Each end wheel of a small robot turns on two ball bearings on a fixed bolt, which is clamped between two side rails. This part fills the space between one rail and the nearer bearing, on the side of the wheel that has no pulley.

- Distance from the rail's face to the bearing's face: 31.05 mm.
- Bolt: 9.5 mm in diameter, passing through the part.
- Bearing: 9.53 mm bore. Its inner ring is 15 mm across on the face, and only this ring may be touched, because the shield beside it turns.
- Clamp force from the bolt: up to 5 kN, which must not relax over a season.
- Needed: 4 a year.

The length is given, so material and diameters remain. Plastic pipe would creep under a lasting 5 kN and let the axle work loose, so I turn the spacer from 6061-T6 bar.

The outside is 14 mm, which keeps it within the 15 mm inner ring and off the shield. The bore is 9.8 mm and slides over the bolt with 0.3 mm of play. Chamfers of 0.5 mm at all four edges help the bolt in and remove burrs, but they narrow the end faces to a ring from 10.8 to 13 mm. That ring has 41 mm², so the full clamp force gives 5,000 / 41 = 122 MPa, under half the alloy's yield.

Turning also faces the ends square and to length. That matters because the lengths of all the spacers and bearings add up between the rails.

The model, in CadQuery:

```python
"""Long spacer."""

import cadquery as cq

INCH = 25.4
AXLE_HOLE = 9.8
WHEEL_BEARING_W = 9.5
LEAD_IN = 0.5
CHANNEL_W = 87.5
WHEEL_W = INCH
PULLEY_W = 18.6
SPACER_D = 14  # axle spacers
SPACERS = {"Short spacer": (CHANNEL_W - WHEEL_W) / 2 - PULLEY_W, "Middle spacer": WHEEL_W + PULLEY_W - 2 * WHEEL_BEARING_W, "Long spacer": (CHANNEL_W - WHEEL_W) / 2}

length = SPACERS["Long spacer"]

bush = (
    cq.Workplane("XY")
    .circle(SPACER_D / 2)
    .circle(AXLE_HOLE / 2)
    .extrude(length)
    .faces("<Z or >Z")
    .edges()
    .chamfer(LEAD_IN)
)

result = bush
```
